Needed: the fixed inner length of a folding drone arm, from the hub to the fold. Distances count outward along the arm from the hub's centre.

- Hub clamp: a 32.06 mm bore from 131.5 to 238 mm, with a level M4 cross bolt at 136 mm.
- Fold fitting: a 32.06 mm socket from 270 mm to a shoulder at 312 mm, bonded, with one 3.2 mm blind rivet from above and one from below at 291 mm.
- Inward, the part may reach to 115 mm, just short of a cable clamp.
- Two 4.4 mm power leads and a 2.6 mm signal lead run inside; a plug of 15.6 x 8.2 mm must pass.
- Load: 104 N upward at 750 mm.
- Weight counts, since the aircraft carries six; so does cost.
- Outdoors; 1,200 a year.

The load bends the part most where it leaves the hub clamp: 104 N x 512 mm = 53 N m. A 6061 tube, 32 mm across with a 1 mm wall, has a section modulus of 732 mm³ there, so the stress is 73 MPa. At the rivet holes it would be about 75 MPa even if the tube carried the moment without help from its socket. 6061-T6 yields near 275 MPa.

The tube weighs 50 g. Carbon tube with a 1.5 mm wall would save less than 10 g and cost more.

It is sawn to 190 mm and drilled, from tube that is bought ground to h9 (31.94 to 32.00 mm). Ordinary drawn tube can be thicker than 32.06 mm, and then enters neither clamp nor socket. The outer end meets the socket's shoulder. The inner end runs 9.5 mm past the clamp, which puts the bolt hole 14 mm from the edge; cut flush, only about 2 mm of metal would be left beside it. That 4.5 mm hole is level, near the neutral axis. The two rivet holes are 3.3 mm. The cross bolt halves the 30 mm bore, but under it a plug 15.6 mm wide finds 10.8 mm of height, so the 8.2 mm plug passes.

The model, in FreeCAD:

```python
"""Stub. x counts outward from its inner end, which lies 122 mm from the hub's centre; z is up."""

import FreeCAD as App
import Part
from FreeCAD import Vector

CLEAR = {2.5: 2.9, 3: 3.4, 4: 4.5, 5: 5.5}  # clearance holes
ROOT_AT = 167.5
ROOT_LENGTH = 72
ROOT_FLANGE = 9
ROOT_SCREW_X = (ROOT_LENGTH - ROOT_FLANGE) / 2
TUBE_D = 32
STUB_WALL = 1
STUB_FROM = 122
RIVET_HOLE_D = 3.3
HINGE_AT = 333
STUB_SEAT = -21
STUB_RIVET_X = -42


def rod_x(d, x0, x1):
    """A round feature along x."""
    return Part.makeCylinder(d / 2, x1 - x0, Vector(x0, 0, 0), Vector(1, 0, 0))


def rod_z(d, z0, z1, x, y):
    """A round feature along z."""
    return Part.makeCylinder(d / 2, z1 - z0, Vector(x, y, z0))


def drill(d, depth, at, along):
    """A flat-ended hole from a point, in a direction."""
    return Part.makeCylinder(d / 2, depth, Vector(*at), Vector(*along))


STUB_LENGTH = HINGE_AT + STUB_SEAT - STUB_FROM
STUB_BOLT_X = ROOT_AT - ROOT_SCREW_X - STUB_FROM
STUB_HOLE_X = HINGE_AT + STUB_RIVET_X - STUB_FROM

stub = rod_x(TUBE_D, 0, STUB_LENGTH)
stub = stub.cut(rod_x(TUBE_D - 2 * STUB_WALL, 0, STUB_LENGTH))
stub = stub.cut(drill(CLEAR[4], 2 * TUBE_D, (STUB_BOLT_X, TUBE_D, 0), (0, -1, 0)))
stub = stub.cut(rod_z(RIVET_HOLE_D, -TUBE_D, TUBE_D, STUB_HOLE_X, 0))

result = stub
Part.show(result)
```
